Two sprung pins hold a BT30 tool holder in a fork. Distances run from the fork's middle plane, along the pin.
- The holder's 60° groove has a 38 mm root; its flanks would meet at 16.1 mm radius. Seated, the holder's axis lies 10 mm to one side of the pin's axis.
- The seated pin must stand 0.3 to 0.7 mm off its inner stop, so that it always presses.
- The guide bore is 7.5 mm from 24 to 28 mm, then 8.3 mm. The step at 28 mm is the inner stop; the outer stop, at 48.2 mm, must allow about 4 mm of travel.
- The spring is 6.2 mm outside and 28.2 mm long at rest. Its far end sits at 57.2 mm.
- Up to 92 N, two million strokes, greased, with some chips about.
- 3,000 a year.

The nose rubs on hardened holders, so the pin is 100Cr6, turned, hardened to 60 HRC and form-ground.

The nose is a half ball of the shank's own diameter, 7.47 mm. In the groove its centre sits at 16.1 + 3.735 / sin 30° = 23.57 mm from the holder's axis. With the pin 10 mm off that axis, this is 21.34 mm from the middle plane. I put the centre at 20.84 mm at rest, so a seated holder lifts the pin by 0.5 mm.

The spring's length puts its near end at 29 mm, well inside the pin. The body is therefore drilled 6.5 mm from the back, and the spring centres on the drill's cone. The body is 8.27 mm, and its shoulder at 28 mm keeps the pin captive. It ends at 44 mm, which gives 4.2 mm of stroke and guides the pin over 20 mm from the front of the bore.

The part in FreeCAD (millimetres):

```python
"""Holding pin."""

import math
import FreeCAD as App
import Part
from FreeCAD import Vector

PLAY = 0.03
PIN_D, PIN_TIP = 7.5, 17.1
PIN_SHOULDER = 28
PIN_FLOOR = 29
PIN_BACK = 44
SLEEVE_BORE, SPRING_BORE = 8.3, 6.5
PIN_BODY_D = SLEEVE_BORE - PLAY
PLUG_FACE = 60.5
PLUG_FLOOR = 3.3
BORE_EDGE = 0.3
SPRING_SEAT = PLUG_FACE - PLUG_FLOOR
PIN_SPRING = dict(wire=1.2, outer=6.2, active_coils=15, free_length=33.6, fitted_length=SPRING_SEAT - PIN_FLOOR)  # 67 N on a seated holder, 92 N as it passes


def tan(angle):
    return math.tan(math.radians(angle))


def corner(d, z):
    """A point of the turned profile, from its diameter and height."""
    return Vector(d / 2, 0, z)


PIN_DRILLED = PIN_BACK - PIN_FLOOR - (SPRING_BORE - PIN_SPRING["outer"]) / 2 / tan(59)  # the spring centres on the drill's cone

d = PIN_D - PLAY
centre = PIN_TIP + d / 2
drill_end = PIN_BACK - PIN_DRILLED

# its long hollow body takes the spring
body = Part.makePolygon([
    corner(d, centre),
    corner(d, PIN_SHOULDER),
    corner(PIN_BODY_D, PIN_SHOULDER),
    corner(PIN_BODY_D, PIN_BACK - BORE_EDGE),
    corner(PIN_BODY_D - 2 * BORE_EDGE, PIN_BACK),
    corner(SPRING_BORE, PIN_BACK),
    corner(SPRING_BORE, drill_end),
    corner(0, drill_end - SPRING_BORE / 2 / tan(59)),
    corner(0, PIN_TIP),
])
tip = Part.Arc(
    corner(0, PIN_TIP),
    corner(d * math.sqrt(0.5), centre - d / 2 * math.sqrt(0.5)),
    corner(d, centre),
).toShape()

profile = Part.Face(Part.Wire([tip] + body.Edges))
pin = profile.revolve(Vector(0, 0, 0), Vector(0, 0, 1), 360)

result = pin
Part.show(result)
```
